The front bearing of a small servo motor sits in an aluminium flange and has to be clamped there from inside the motor. Datum: the bearing's rear face, z=0, +z into the motor, +y up, mm.
- Bearing: outer ring Ø35, standing 0.2 out of the flange; the inner ring and a Ø19.2 shaft turn freely.
- Three M2.5 screws arrive from the front on Ø42, at 90°, 210° and 330°; their tips end at z=2.5. Nobody can reach behind to hold a nut.
- The flange offers a blind hole Ø3.2, 1.7 deep, at (0, −21), for clocking.
- Room: Ø50.4, and back to z=2.8, where the potted winding starts.
- The shaft may push inward with 74 N.
- 50,000 a year.

With no access from behind, the clamp itself must hold the threads. Aluminium would give weak M2.5 threads in so little depth, so I use steel sheet 2.5 thick. It is a flat ring, pierced and blanked, then tapped. The screws reach through the whole thickness, with about five full turns of thread, and end flush with its back.

The ring is Ø50 outside, which leaves 2.75 of metal beyond each thread. The bore is 30, so it presses on a band about 2 wide of the bearing's outer ring and stays well clear of the shaft. As the bearing stands 0.2 proud, the ring touches it first and all the clamping goes there. The inward push comes to only 25 N a screw.

A peg, Ø3 and 1.2 high, is half-sheared from the same sheet in the die. It enters the flange's hole by 1.0, lines up the three threads with screws that come in blind, and stops the ring from turning as they are tightened.

CAD program (OpenSCAD, mm):

```openscad
// Bearing retainer.

$fn = 96;

RETAINER_D = 50;
RETAINER_BORE = 30;
RETAINER_T = 2.5;
RETAINER_PEG_D = 3;
RETAINER_PEG_H = 1.2;
RETAINER_PEG_ANGLE = 270;
CAP_PCD = 42;
CAP_SCREWS = 3;
eps = 0.01;

function polar(radius, angle) = [radius * cos(angle), radius * sin(angle)];

CAP_ANGLES = [for (k = [0 : CAP_SCREWS - 1]) 90 + 360 / CAP_SCREWS * k];
CAP_HOLES = [for (a = CAP_ANGLES) polar(CAP_PCD / 2, a)];
RETAINER_PEG = polar(CAP_PCD / 2, RETAINER_PEG_ANGLE);

module plate() {
    linear_extrude(RETAINER_T)
        difference() {
            circle(d = RETAINER_D);
            circle(d = RETAINER_BORE);
            for (p = CAP_HOLES)
                translate(p) circle(d = 2.5);
        }
}

module retainer() {
    difference() {
        union() {
            plate();
            translate([RETAINER_PEG.x, RETAINER_PEG.y, -RETAINER_PEG_H])  // half-sheared
                cylinder(d = RETAINER_PEG_D, h = RETAINER_PEG_H + eps);
        }
        translate([RETAINER_PEG.x, RETAINER_PEG.y, RETAINER_T - RETAINER_PEG_H])
            cylinder(d = RETAINER_PEG_D, h = RETAINER_PEG_H + eps);
    }
}

retainer();
```
